Between the upper arm and forearm of a laboratory robot, this ring passes the elbow locknut's clamping force from the lower bearing to the shaft's flange, and keeps drips out of the joint. Measured from the underside of that 6805 bearing, whose inner ring is 25 mm inside and 28.8 mm outside, the flange's 48 mm face lies 7.7 mm lower on a 25 mm shaft; the fixed bearing housing, 74 mm across with a 34.5 mm hole, ends 1.7 mm lower; and the forearm's cover, with a 49 mm hole round the flange, has its top 8 mm lower. The ring turns with the forearm without end, is wiped with 70% ethanol at 4 to 40 °C, and must let a forearm lid with a 75.2 mm round cut-out lift straight up past it; yearly need, 200.

The ring has to touch the turning bearing ring and nothing that stands still. A boss of 28.5 mm diameter and 2.5 mm height therefore meets only the inner ring, and passes the housing's 34.5 mm hole with 3 mm all round.

Below the boss it widens to a disc of 74 mm, the housing's own diameter. The disc covers the 49 mm hole in the forearm's cover, and the gap to the housing is only 0.8 mm, which keeps most drips out without a rubbing seal. The lid's cut-out clears it by 0.6 mm.

The total length of 7.7 mm places the bearing above the flange, so both clamped faces must be flat and parallel. Turning does that, and 6061 is enough for a short ring in plain compression.

The bore is 25.05 mm, to slide on the shaft. A 0.6 mm chamfer at its lower end clears the small radius that a lathe tool leaves in the flange's corner.

The part in build123d (millimetres):

```python
"""Elbow ring, the right way up; the underside of the lower bearing lies at Z = -18."""

from build123d import *

ARM_Z = 458
FORE_Z = 400
ELBOW_D = 74
ELBOW_SEAT = 18
FORE_H = 27


def turned(profile):
    """A revolved outline of (diameter, height)."""
    with BuildSketch(Plane.XZ, mode=Mode.PRIVATE) as section:
        Polygon(*[(d / 2, z) for d, z in profile], align=None)
    revolve(section.sketch, Axis.Z)


FLANGE_Z = FORE_Z + FORE_H - ARM_Z
ELBOW_RING = [(26.25, FLANGE_Z + 5.3), (ELBOW_D, FLANGE_Z + 5.3), (ELBOW_D, -21), (ELBOW_D - 1, -20.5), (28.5, -20.5), (28.5, -ELBOW_SEAT), (25.05, -ELBOW_SEAT), (25.05, FLANGE_Z + 5.9)]

with BuildPart() as ring:
    turned(ELBOW_RING)

result = ring.part
```
